- Supports the outer end of a robot's axle and holds a sensor board facing the axle's tip.
- Datum: outer edge of the wheel's slot in the deck, measured outward; the axle is 16.65 mm above the deck.
- Bearing: 8 × 12 × 3.5 mm, its wheel-side face at -0.3.
- Axle tip: 7.9 mm across, ending at 3.7.
- Board: 16 mm square, four M2 holes on a 12 mm square, inner face at 5.4. Parts up to 1 mm high stand on that face.
- Deck strip: 5 mm wide, two 2.4 mm holes 10 apart at 2.1, reached from below.
- The tyre's side runs at -2.5.
- Load: 1.3 N from the wheel, plus knocks.
- 400 a year; up to 50 °C in a car.

This is an upright plate on a foot. I print it in PETG on its inner face, with the pillars on top, and then mill the bearing's seat at 16.65 mm from the foot, since a printed seat would be neither round nor level enough.

The seat is 11.94 mm for a press on the outer ring and 3.2 deep, which leaves the bearing 0.3 proud towards the wheel. A shoulder stops the outer ring and stays open in the middle, so the sensor sees the axle's tip.

Four 4.2 mm pillars rise 1.5 above the 3.9 plate. They put the board at 5.4 and leave 0.5 mm over its tallest part. Between their 1.65 pilots and the seat stay 1.7 mm.

The foot thickens to 5 mm, the full width of the strip, round two pilots 5.6 deep. The plate is 17.2 wide at the foot.

CAD program (CadQuery, mm):

```python
"""Encoder bracket. z runs outward along the axle from the inner face; y is up."""

import cadquery as cq

M2_PILOT = 1.65
LEAD_IN = 0.3
GRIP = 0.06
WHEEL_D = 60.3
AXLE_Z = WHEEL_D / 2
DECK_Z = 13.5
SLOT_OUT_Y = 77.5
BRACKET_SCREW_X, BRACKET_SCREW_Y = 5, 79.6
AXLE_H = AXLE_Z - DECK_Z  # the bearing's seat is milled at this height from the foot
BEARING_D = 12
SEAT_D, SEAT_L = BEARING_D - GRIP, 3.2
BRACKET_W, BRACKET_T, BRACKET_CROWN_D = 17.2, 3.9, 16.8
FOOT_T, FOOT_H, FOOT_SLOPE_H, WAIST_H = 5, 3, 5, 10
PILLAR_D, PILLAR_H = 4.2, 1.5
ENCODER_HOLES = 12
SIDES = (-1, 1)
CORNERS = [(sx, sy) for sx in SIDES for sy in SIDES]
ENCODER_SCREWS = [(sx * ENCODER_HOLES / 2, sy * ENCODER_HOLES / 2) for sx, sy in CORNERS]

half, crown = BRACKET_W / 2, BRACKET_CROWN_D / 2
plate = (
    cq.Workplane("XY")
    .polyline([(-half, -AXLE_H), (half, -AXLE_H), (half, WAIST_H - AXLE_H), (crown - 0.1, -1), (0.1 - crown, -1), (-half, WAIST_H - AXLE_H)])
    .close()
    .extrude(BRACKET_T)
    .union(cq.Workplane("XY").circle(crown).extrude(BRACKET_T))
)
foot = (
    cq.Workplane("YZ")
    .polyline([(-AXLE_H, 0), (FOOT_SLOPE_H - AXLE_H, 0), (FOOT_SLOPE_H - AXLE_H, BRACKET_T), (FOOT_H - AXLE_H, FOOT_T), (-AXLE_H, FOOT_T)])
    .close()
    .extrude(half, both=True)
)
pillars = cq.Workplane("XY").pushPoints(ENCODER_SCREWS).circle(PILLAR_D / 2).extrude(BRACKET_T + PILLAR_H)

# seat for the MR128 bearing, with a shoulder for its outer ring
r = SEAT_D / 2
seat = (
    cq.Workplane("XZ")
    .polyline([(0, 0), (r + LEAD_IN, 0), (r, LEAD_IN), (r, SEAT_L), (r - 0.3, SEAT_L), (r - 0.7, BRACKET_T), (0, BRACKET_T)])
    .close()
    .revolve(360, (0, 0, 0), (0, 1, 0))
)

bracket = plate.union(foot).union(pillars).cut(seat)
bracket = (
    bracket.faces(">Z")
    .workplane(origin=(0, 0, 0))
    .pushPoints(ENCODER_SCREWS)
    .hole(M2_PILOT, 4.6)
)
bracket = (
    bracket.faces("<Y")
    .workplane(origin=(0, 0, 0))
    .pushPoints([(sx * BRACKET_SCREW_X, BRACKET_SCREW_Y - SLOT_OUT_Y) for sx in SIDES])
    .hole(M2_PILOT, 5.6)
)

result = bracket
```
